Carrier for both table drives of a soldering robot. x counts from the base's middle, and y to the rear from a line 318 mm ahead of the ledges' rear ends.

- Ledges below: x = ±280 to ±298; M6 threads at x = ±288, y = -230, -60, 110, 280; seats for 6 mm pins at y = -145 (slot), 195 (round).
- Drives along y at x = ±136; u counts from each:
  - rails 15 × 460 at u = ±29, middle y = -5, M3 every 40, seated true and straight;
  - NEMA 23 motor underneath, shaft at y = 272;
  - idler at y = -232 on a 7 mm wide sliding nut, ±3 travel, drawn by an M4 screw from the front;
  - M6 stop pins: u = 29, y = -249.5, 239.5;
  - sensor, M3: u = -38.5, -19.5, y = 238; its lead passes down through a grommet in a 7 mm hole: u = -33.5, y = 252.
- Deck bearers on top, M3: x = ±84, ±188; y = -279, -253, -110, 30, 170, 303.
- Earth lead, screwed on from below, M4: x = 252, y = 112.
- Load: 114 N a table, 209 N belt pull.
- Yearly: 200.

Four rails need one flat seat, and dozens of small threads need metal that holds them. I use 8 mm S235 plate, laser-cut, drilled, reamed for the pins and tapped in a jig, then ground on top to 7.8 mm and blackened. Steel gives the M3 threads full strength in that depth.

Taken as a 602 mm wide plate on supports 576 mm apart, it sags about 0.17 mm at the loaded tables: 0.1 mm from their load and 0.07 mm from its own 19 kg. The windows, the drives and deck that it carries, and loads near the ends of travel, make that more.

Three 4 mm pins along each rail give an edge to push it against while it is screwed down. Two windows of 110 × 170 between the drives save 2.3 kg. A slot at the front of each drive lets the tensioning screw and its key in. That screw's hole runs inside the plate and leaves only 1.15 mm beneath it, the thinnest wall here. Four 6 mm dowel holes locate the bed on its ledges.

The model, in build123d:

```python
"""Bed. Carries both Y axes; z = 0 is its ground top."""

import math
from dataclasses import dataclass
from build123d import *

UP = (0, 0, 1)
RIGHT = (1, 0, 0)
FRONT = (0, -1, 0)
BACK = (0, 1, 0)
SIDES = (-1, 1)
CUT = Mode.SUBTRACT


def grid(xs, ys):
    return [(x, y) for x in xs for y in ys]


def square(pitch, x=0, y=0):
    return grid((x - pitch / 2, x + pitch / 2), (y - pitch / 2, y + pitch / 2))


def level(spots, z):
    return [(x, y, z) for x, y in spots]


CLEAR = {3: 3.4, 4: 4.5, 5: 5.5, 6: 6.6, 8: 9}  # ISO 273
BED_TOP, BED_T, BED_HALF, BED_Y = 128, 7.8, 297, (-286, 316)  # 8 plate, ground on top
BED_FIXED_X = (-288, 288)
BED_SCREWS, BED_DOWELS = grid(BED_FIXED_X, (-230, -60, 110, 280)), grid(BED_FIXED_X, (-145, 195))
BED_WINDOW, BED_WINDOW_Y = (110, 170), (-120, 110)
BEARER_U = 52
CONSOLE_SCREW_Y, END_SCREW_Y, DECK_SCREW_Y = -279, (-253, 303), (-110, 30, 170)
BED_EARTH = (252, 112)
GUIDE_W = 15
GUIDE_PITCH = 40
DATUM_D = 4
DATUM_END = 40
BLOCK_TOP = 16
BLOCK_HOLES = grid((-12.5, 12.5), (-10, 10))
CARRIAGE_T = 8
NEMA23_HOLES = 47.14
NEMA23_PILOT = 38.1
TONGUE_W = 7
NUT_V = (-17, 6)
IDLER_SLOT_W, IDLER_SLOT = TONGUE_W + 0.2, (NUT_V[0] - 6, NUT_V[1] + 6)  # the nut moves 3 each way
JACK_H = 3.4
HOLDER_SCREWS = grid((-2.5,), (-13.5, 13.5))
AXIS_BUFFER = (25, 25)
OVERRUN = 3
SENSOR_SCREWS = (-9.5, 9.5)
FLAG_REACH = 18
FLAG_SCREWS = (8, 16)
FLAG_SCREW_W = BLOCK_TOP + CARRIAGE_T / 2
TABLE_X, TABLE_Y, Y_RANGE = 136, -152, (-53, 297)  # at the rear end 28 is left to the back panel; a finger needs 25, ISO 13854
TABLE_LEAD = 25  # the table stands ahead of its blocks
CARRIAGE_HALF = 54
LEAD_D = 7


@dataclass
class Slide:
    """A belt-driven slide in its own frame: u across, v along, w off the seat of its rails."""

    name: str
    frame: Location
    wall: float  # the plate that carries rails, motor and idler
    rails: tuple  # u
    rail_mid: float
    rail_length: float
    carriage: float
    half: float  # half the carriage's length
    block_v: float
    travel: tuple
    belt_u: float
    holder_v: float
    motor_v: float
    idler_v: float
    jack_v: float  # the face on which the tensioning screw bears
    buffer_u: float
    sensor_u: float
    home: int  # the end of the travel at which the sensor stands
    sink: float = 0  # motor and idler nut lie so deep in the back of the plate
    buffer: tuple = AXIS_BUFFER

    def rail_holes(self):
        return grid(self.rails, [self.rail_mid + v for v in guide_holes(self.rail_length)])

    def datum_pins(self):
        reach = self.rail_length / 2 - DATUM_END
        return grid([u - math.copysign(GUIDE_W + DATUM_D, u) / 2 for u in self.rails], [self.rail_mid + k * reach for k in (-1, 0, 1)])

    def jack(self):
        return self.belt_u, self.jack_v, self.sink - self.wall + JACK_H

    def blocks(self):
        return grid(self.rails, (-self.block_v, self.block_v))

    def block_holes(self):
        return [(u + du, v + dv) for u, v in self.blocks() for du, dv in BLOCK_HOLES]

    def holder_holes(self):
        return [(self.belt_u + u, self.holder_v + v) for u, v in HOLDER_SCREWS]

    def flag_holes(self):
        return [(self.sensor_u + self.home * u, self.home * self.half, FLAG_SCREW_W) for u in FLAG_SCREWS]

    def buffers(self):
        return [(self.buffer_u, self.carriage + end + s * (self.half + OVERRUN + self.buffer[0] / 2)) for s, end in zip(SIDES, self.travel)]

    def sensor(self):
        return self.sensor_u, self.carriage + self.travel[self.home > 0] + self.home * (self.half + FLAG_REACH - 4)

    def sensor_holes(self):
        return [(self.sensor_u + u, self.sensor()[1]) for u in SENSOR_SCREWS]

    def motor_holes(self):
        return square(NEMA23_HOLES, self.belt_u, self.motor_v)

    def rider(self):
        return self.frame * Pos(0, self.carriage)

    def way(self, local):
        return turned(self.frame, local)


def guide_holes(length):
    count = int((length - 12) // GUIDE_PITCH) + 1
    return [(k - (count - 1) / 2) * GUIDE_PITCH for k in range(count)]


def spot(frame, point):
    return tuple(round(c, 4) for c in (frame * Pos(point)).position)


def turned(frame, way):
    return tuple(round(c, 6) + 0 for c in (frame * Pos(way)).position - frame.position)


Y1, Y2 = (Slide(name, Pos(s * TABLE_X, 0, BED_TOP), BED_T, (-29, 29), -5, 460, TABLE_Y + TABLE_LEAD, CARRIAGE_HALF, 28, Y_RANGE, 0, 0, 272, -232, -262, 29, -29, 1) for name, s in (("y1", -1), ("y2", 1)))
Y_LEAD = (-33.5, 252)


def on(point, way=UP):
    across = RIGHT if abs(way[0]) < 0.01 else BACK
    return Location(Plane(point, x_dir=across, z_dir=way))


def within(frame, points, inside=Location()):
    """Points of one frame, as another frame sees them."""
    return [spot(inside.inverse() * frame, p) for p in points]


def holes(points, way, d, depth):
    with Locations(*[on(p, way) for p in points]):
        Cylinder(d / 2, depth, align=(Align.CENTER, Align.CENTER, Align.MAX), mode=CUT)


def rectangle(x, y, radius=0, mode=Mode.ADD):
    with Locations((sum(x) / 2, sum(y) / 2)):
        size = abs(x[1] - x[0]), abs(y[1] - y[0])
        RectangleRounded(*size, radius, mode=mode) if radius else Rectangle(*size, mode=mode)


def drive_holes(axis, inside, play=0.1):
    """Cuts all that a slide's rails, motor, idler, tensioner and buffers need in the plate that carries them, and returns the places of the sensor's screws, still to be drilled."""
    seat, out = inside.inverse() * axis.frame, axis.way(UP)

    def points(spots):
        return within(seat, level(spots, 0))

    holes(points(axis.rail_holes()), out, 3, axis.wall)
    holes(points(axis.datum_pins()), out, DATUM_D, axis.wall)
    holes(points(axis.motor_holes()), out, 4, axis.wall)
    holes(points(axis.buffers()), out, 6, axis.wall)
    holes(points([(axis.belt_u, axis.motor_v)]), out, NEMA23_PILOT + play, axis.wall)  # NEMA 23
    with BuildSketch(Plane(seat * Pos(axis.belt_u, axis.idler_v + sum(IDLER_SLOT) / 2))) as slot:
        SlotOverall(IDLER_SLOT[1] - IDLER_SLOT[0], IDLER_SLOT_W, rotation=90)
    extrude(slot.sketch, -axis.wall, mode=CUT)
    holes(within(seat, [axis.jack()]), axis.way(FRONT), CLEAR[4], axis.idler_v - axis.jack_v)
    return points(axis.sensor_holes())


BEARER_X = [s * TABLE_X + u for s in SIDES for u in (-BEARER_U, BEARER_U)]
BEARER_HOLE_Y = (CONSOLE_SCREW_Y, *END_SCREW_Y, *DECK_SCREW_Y)

with BuildPart() as bed:
    with BuildSketch():
        rectangle((-BED_HALF, BED_HALF), BED_Y, 4)
        with Locations(*grid((0,), BED_WINDOW_Y)):
            RectangleRounded(*BED_WINDOW, 20, mode=CUT)
        for s in SIDES:
            rectangle((s * TABLE_X - 6, s * TABLE_X + 6), (BED_Y[0] - 2, Y1.jack_v), 1, CUT)  # for the tensioning screw and its key
    extrude(amount=-BED_T)
    for axis in (Y1, Y2):
        holes(drive_holes(axis, Pos(0, 0, BED_TOP), 0.4), UP, 3, BED_T)
        holes(within(axis.frame, level([Y_LEAD], 0), Pos(0, 0, BED_TOP)), UP, LEAD_D, BED_T)
    holes(level(grid(BEARER_X, BEARER_HOLE_Y), 0), UP, 3, BED_T)
    holes(level([BED_EARTH], 0), UP, 4, BED_T)
    holes(level(BED_SCREWS, 0), UP, CLEAR[6], BED_T)
    holes(level(BED_DOWELS, 0), UP, 6, BED_T)

result = bed.part
```
